I need the floor and back wall of the robot's connector box, which hangs on the upright rear face of the cast base. Heights are over the base's feet, y is from the middle.

The base offers M6 threads at y = ±244, at heights 65, 125 and 185. A brass earth bar is screwed on from inside the box through your part, into M6 threads at y = −165, heights 73 and 177. It needs bare metal. The cable trunk goes into the base at y = 0, height 96, through a sealing grommet for a 44 mm hole.

The other walls come as a steel U, 440 mm wide, that ends 216 mm from the base. It stands at height 37, and a steel rim lies on top at height 209. The joints must be watertight, IP65. The six outer screws have to be reachable with the box closed. Annual need: 600.

Floor and back wall meet where water would stand, so that corner is a bend and not a weld: one 2 mm sheet of DC01, laser-cut and folded once. The floor's upper face comes at height 37, where the U stands, and the wall ends at 209 under the rim.

The sheet is 450 mm wide and the floor reaches 5 mm past the U's end, so there is a land of 5 mm outside the walls for a fillet weld.

The wall has an ear on each side, 520 mm overall, with three 6.6 mm holes each. The ears lie outside the box, so its screws are reached without opening it and do not pierce the sealed room. The earth bar's two holes do lie inside; the coating is masked there on both faces, on the back in spots 20 mm wide and inside under the whole bar, which would otherwise rest on the coating between the holes, so bar, box and base are bonded. Left open, these two holes would miss IP65: water that creeps between wall and base can pass the screws, which have 0.6 mm of play, and get in under the bar. So a closed 3 mm bead of neutral-cure silicone is laid round each masked spot on the wall's back, 18 mm from the hole's middle, before the box is screwed on. The bar follows at once, while the silicone is soft, so that its screws press the wall home. Silicone that is squeezed inward does not break the bond: the bar lies on the wall's bare inner face, and its screws join it to the base's threads. The bead is renewed whenever the box has been off. The 44 mm hole takes the grommet.

CAD program (CadQuery, mm):

```python
"""Box floor."""

import cadquery as cq

CLEAR = {3: 3.4, 4: 4.5, 5: 5.5, 6: 6.6, 8: 9, 10: 11, 12: 13.5, 16: 17.5, 24: 26}
BOX_L, BOX_W, BOX_LOW, BOX_H, BOX_T, BOX_EAR = 216, 440, 37, 172, 2, 40


def grid(xs, ys):
    return [(x, y) for x in xs for y in ys]


BOX_SCREWS = grid((-BOX_W / 2 - 24, BOX_W / 2 + 24), (65, 125, 185))
EARTH_SCREWS = grid([-165], (73, 177))  # they bond bar, box and base on bare metal; a bead of silicone rings each hole, between wall and base
PORT_D = 44
WELD_LAND = 5
GROMMET_Z = 96

# The floor, bent from the wall that lies on the base; y is the height over the feet.
top, knee, width = BOX_LOW + BOX_H, BOX_LOW + BOX_T, BOX_W + 2 * WELD_LAND
end = -(BOX_L + WELD_LAND - BOX_T)

sheet = (
    cq.Workplane("YZ")
    .moveTo(top, BOX_T)
    .lineTo(knee, BOX_T)
    .tangentArcPoint((knee - 2 * BOX_T, -BOX_T), relative=False)
    .lineTo(knee - 2 * BOX_T, end)
    .lineTo(knee - BOX_T, end)
    .lineTo(knee - BOX_T, -BOX_T)
    .tangentArcPoint((knee, 0), relative=False)
    .lineTo(top, 0)
    .close()
    .extrude(width / 2, both=True)
    .edges("(|Z and >Y) or (|Y and <Z)")
    .fillet(3)
)

ears = (
    cq.Workplane("XY", origin=(0, 125, 0))
    .box(BOX_W + 2 * BOX_EAR, 144, BOX_T, centered=(True, True, False))
    .edges("|Z")
    .fillet(6)
)

screw_holes = (
    cq.Workplane("XY")
    .pushPoints(BOX_SCREWS + EARTH_SCREWS)
    .circle(CLEAR[6] / 2)
    .extrude(BOX_T)
)
port = cq.Workplane("XY").center(0, GROMMET_Z).circle(PORT_D / 2).extrude(BOX_T)

result = sheet.union(ears).cut(screw_holes).cut(port)
```
